Coolant must be kept off a servo motor's encoder by this cover, which also carries the signal connector. It sits on a flat base, 84 mm square with its corners cut on a 105 mm circle, and is held by four M3 screws on a 90 mm circle at 55°. From that base a rim of 74.3 mm stands 5.5 mm up, with a 2 mm O-ring in a groove 71.3 mm across; inside are a 67 mm circuit board and leads that reach 30.8 mm up. The connector points sideways, 20 mm above the base: its flange is 22.4 mm square and lies on a 0.8 mm rubber gasket, with four 2.5 mm self-tapping screws on a 16.6 mm square, and its rear reaches 9 mm in. IP67 is asked for with the plug on, at a low piece cost, and 20,000 covers are made a year.

A cast cover would need boring and drilling. Moulded in PBT-GF30, the piece comes out finished, and at 20,000 a year the tool pays.

The bore is 74.6 mm. Over the 71.3 mm groove that leaves 1.65 mm for the 2 mm cord, a squeeze of about 17%. The mouth opens at 20° over 1.5 mm to 75.7 mm, wider than the O-ring's 75.3 mm, so the cover slides over the ring without cutting it.

The walls are about 2.7 mm and the end 2.5 mm, with 31 mm of height inside. The flange is 6.5 mm high; its corners are cored from below so that they do not sink.

A boss 23 mm square gives the connector a flat seat 52.3 mm from the axis. Its opening is 17.5 mm square and leaves a column in each corner for the screws' 2.1 mm pilot holes. One slide in the tool forms the boss; the rest parts at the flange's underside.

The part in CadQuery (millimetres):

```python
"""Encoder cover. Z is the motor's axis, counted from the motor's mounting face: the base lies at Z = 113.5, the closed end at 147. The connector points to +Y; angles count from +X towards +Y."""

import math
import cadquery as cq

BASE_Z, COVER_FLANGE_Z, END_Z = 113.5, 120, 147
SIGNAL_Z = 133.5
CLEAR = {3: 3.4, 4: 4.5, 5: 5.5, 8: 9}
ENCODER_W, ENCODER_CORNER_D = 84, 105
COVER_D, COVER_EDGE_R, COVER_BLEND, COVER_PCD, COVER_ANGLE = 80, 2, 1, 90, 55
BOSS_W, BOSS_TOP, BOSS_BLEND = 23, 52.3, 1.5
COVER_WALL, COVER_BORE, BOSS_HOLE, SIGNAL_PILOT = 2.5, 74.6, 17.5, 2.1
COVER_LEAD, COVER_LEAD_ANGLE = 1.5, 20  # eases the cover over its greased O-ring
SIGNAL_HOLES = 16.6
BOSS_FACE = cq.Plane(origin=(0, BOSS_TOP, SIGNAL_Z), xDir=(1, 0, 0), normal=(0, 1, 0))  # where the signal receptacle stands


def polar(r, angle):
    return r * math.cos(math.radians(angle)), r * math.sin(math.radians(angle))


def outline(points):
    """A closed sketch through corners (x, y), or (x, y, radius) where they are rounded."""
    sketch = cq.Sketch().polygon([p[:2] for p in [*points, points[0]]])
    for x, y, radius in (p for p in points if len(p) > 2):
        sketch = sketch.reset().vertices(cq.selectors.NearestToPointSelector((x, y, 0))).fillet(radius)
    return sketch.reset()


def section(points):
    """Half a section (r, z), revolved about Z."""
    return cq.Workplane("XZ").placeSketch(outline(points)).revolve(360, (0, 0, 0), (0, 1, 0))


def well(width, pitch, column_d):
    """A square opening that leaves a column for a screw in each corner."""
    a, b = width / 2, (pitch - column_d) / 2
    outer, inner = column_d / 5, column_d / 3
    return outline([
        (a, -b, outer), (a, b, outer), (b, b, inner),
        (b, a, outer), (-b, a, outer), (-b, b, inner),
        (-a, b, outer), (-a, -b, outer), (-b, -b, inner),
        (-b, -a, outer), (b, -a, outer), (b, -b, inner),
    ])


def cut_square(width, corner_d, radius):
    return cq.Sketch().rect(width, width).circle(corner_d / 2, mode="i").vertices().fillet(radius).reset()


def cover_room():
    r, top = COVER_BORE / 2, END_Z - COVER_WALL
    mouth = r + COVER_LEAD * math.tan(math.radians(COVER_LEAD_ANGLE))
    return section([(0, BASE_Z), (mouth, BASE_Z), (r, BASE_Z + COVER_LEAD), (r - 0.4, top, 1), (0, top)])


def cover_pockets():
    """The flange's corners are cored from below."""
    inner, side, corner = COVER_BORE / 2 + 2.1, ENCODER_W / 2 - 2, ENCODER_CORNER_D / 2 - 2
    before = [*(polar(inner, angle) for angle in (49, 37, 25, 13)), (side, polar(inner, 13)[1]), (side, math.sqrt(corner**2 - side**2)), polar(corner, 50)]
    after = [polar(inner, 77), polar(inner, 69), polar(inner, 61), (side / math.tan(math.radians(60)), side), (polar(inner, 77)[0], side)]
    pockets = []
    for corners in (before, after):
        pocket = (
            cq.Workplane("XY", origin=(0, 0, BASE_Z))
            .placeSketch(outline([(x, y, 0.5) for x, y in corners]))
            .extrude(COVER_FLANGE_Z - BASE_Z - COVER_WALL, taper=1.5)
        )
        pockets += [pocket.rotate((0, 0, 0), (0, 0, 1), 90 * k) for k in range(4)]
    return pockets


r, boss = COVER_D / 2, BOSS_TOP - 36
cover = section([(0, COVER_FLANGE_Z - 1), (r, COVER_FLANGE_Z - 1), (r - 0.5, END_Z, COVER_EDGE_R), (0, END_Z)])

cover = cover.union(
    cq.Workplane(BOSS_FACE)
    .workplane(offset=-boss)
    .placeSketch(cq.Sketch().rect(BOSS_W + 0.3, BOSS_W + 0.3).vertices().fillet(2).reset())
    .extrude(boss, taper=0.8)
)
# the seam between the boss and the round wall
cover = cover.edges().filter(lambda e: 37 < e.Center().y < 41).fillet(BOSS_BLEND)

cover = cover.union(
    cq.Workplane("XY", origin=(0, 0, BASE_Z))
    .placeSketch(cut_square(ENCODER_W, ENCODER_CORNER_D, 1.5))
    .extrude(COVER_FLANGE_Z - BASE_Z, taper=1)
)
cover = cover.union(
    section([(r - 1, BASE_Z), (r + 1.2 * COVER_BLEND, COVER_FLANGE_Z), (r, COVER_FLANGE_Z, COVER_BLEND), (r - 0.1, COVER_FLANGE_Z + 1.5 * COVER_BLEND)])
)  # blend

cover = cover.cut(cover_room())
for pocket in cover_pockets():
    cover = cover.cut(pocket)

cover = cover.cut(
    cq.Workplane("XY")
    .polarArray(COVER_PCD / 2, COVER_ANGLE, 360, 4)
    .circle(CLEAR[3] / 2)
    .extrude(END_Z)
)
cover = cover.cut(
    cq.Workplane(BOSS_FACE)
    .rarray(SIGNAL_HOLES, SIGNAL_HOLES, 2, 2)
    .circle(SIGNAL_PILOT / 2)
    .extrude(-8)
)
cover = cover.cut(
    cq.Workplane("XZ", origin=(0, BOSS_TOP, SIGNAL_Z))
    .placeSketch(well(BOSS_HOLE, SIGNAL_HOLES, 5))
    .extrude(boss + 2, taper=0.6)
)

result = cover
```
